A palletizer's column is a square steel tube, 334 mm inside, with inner corners of 8 mm radius. A head plate closes its top and carries the lifting screw. This part, one in each corner, is what the head plate is bolted to.

- Each corner takes one M12 screw, 24 mm from both inner faces. It reaches 21 mm below the head plate.
- In two opposite corners an 8 × 30 mm dowel locates the plate, half its length in each piece. It sits 11 mm from one inner face and 32 mm from the other. Before the dowels go in, the plate is shifted until the lifting screw runs true to the column's guide rails.
- The head plate must rest on tube and lugs together.
- Worst load: the lifting screw pushes the plate up with 8 kN, 214 mm ahead of the column's axis. That puts about 4.9 kN on each front screw.
- Number needed: 480 a year.

A 40 mm square of 20 mm S235 plate, faced to 19 mm after welding, is enough. It is laser-cut and welded into the tube's corner along two edges. The corner that faces the tube's radius is cut off by 8 mm, so both edges lie flat against the walls.

The thickness gives the M12 screw 19 mm of thread, over one and a half diameters, for a load of 4.9 kN. The screw passes right through, so there is no blind hole to clean. The same 19 mm holds the dowel's 15 mm.

All four lugs are alike and carry both holes, although only two dowels are fitted. One part can then go in any corner. Welding would pull the holes and the top out of place, so the lugs are faced level with the tube's end and tapped after welding and stress relief. The dowel holes stay undersize until the head plate is set and screwed down; the two that take dowels are then reamed together with the plate's.

The model, in CadQuery:

```python
"""Corner lug, as finished. The origin is on the M12 hole's axis, at the underside; the tube's inner faces lie at x = 24 and y = 24, the head plate at z = 19."""

import cadquery as cq

COLUMN_W, COLUMN_WALL, COLUMN_R = 350, 8, 16
HALF = COLUMN_W / 2
LUG, LUG_T, LUG_HOLE, LUG_PIN, HEAD_DOWEL_D = 40, 19, 143, (13, -8), 8
LUG_CORNER = HALF - COLUMN_WALL - LUG_HOLE

lug = (
    cq.Workplane("XY", origin=(LUG_CORNER - LUG, LUG_CORNER - LUG, 0))
    .box(LUG, LUG, LUG_T, centered=False)
    .edges("|Z and >(1, 1, 0)")
    .chamfer(COLUMN_R - COLUMN_WALL)
    .faces(">Z")
    .workplane(origin=(0, 0, 0))
    .hole(12)
    .pushPoints([LUG_PIN])
    .hole(HEAD_DOWEL_D)
)

result = lug
```
